Needed: 1,200 a year of the uprights that carry the fixed wheels of a workshop lift cart, two to each wheel.
- Datum is the wheel's axle, an M10 bolt, 50 mm above the floor.
- The chassis plate's flat underside is 79 mm above the axle. It runs from 20.5 mm behind the axle to 45 mm ahead; behind that it bends downward.
- The wheel is 100 mm in diameter. A 40 mm sleeve on the bolt sets the gap between the two uprights.
- A wheel carries up to 1.3 kN. A push on the cart can add 400 N sideways at the axle.
- Indoor floor with grinding dust.

The vertical load is small: 650 N on each upright. The sideways push sets the thickness. Half of 400 N at 79 mm bends the root by 15.8 N m. Over a root 63 mm long and 4 mm thick that is 94 MPa, comfortable for S235. A laser-cut blank needs no further forming.

The top edge runs from 20 mm behind the axle to 43 mm ahead. That uses nearly all the flat of the chassis plate and stays off its bend, so the weld has no gap to fill. Below, the outline closes to a 16 mm radius round the axle.

The hole is 10.3 mm for the M10 bolt. The bolt clamps both uprights onto the sleeve, so the pair stiffens as a frame and the wheel still turns freely. The part is powder coated together with the chassis.

The model, in FreeCAD:

```python
"""Wheel cheek."""

import math
import FreeCAD as App
import Part
from FreeCAD import Vector

Z = Vector(0, 0, 1)
PLATE_T = 4
CASTOR_H = 130
WHEEL_D = 100
RAIL_Z = CASTOR_H + PLATE_T
AXLE_PLATE_T = 5
BOSS_R = 16

top = RAIL_Z - AXLE_PLATE_T - WHEEL_D / 2

# The straight sides touch the round end at these angles
right = math.atan2(45, 43) - math.acos(BOSS_R / math.hypot(43, 45))
left = math.atan2(top, -20) + math.acos(BOSS_R / math.hypot(-20, top))
a = Vector(BOSS_R * math.cos(right), BOSS_R * math.sin(right), 0)
b = Vector(BOSS_R * math.cos(left), BOSS_R * math.sin(left), 0)

sides = Part.makePolygon([a, Vector(43, 45, 0), Vector(43, top, 0), Vector(-20, top, 0), b])
end = Part.Arc(b, Vector(0, -BOSS_R, 0), a).toShape()
cheek = Part.Face(Part.Wire(sides.Edges + [end])).extrude(Z * PLATE_T)
cheek = cheek.cut(Part.makeCylinder(10.3 / 2, PLATE_T))

result = cheek
Part.show(result)
```
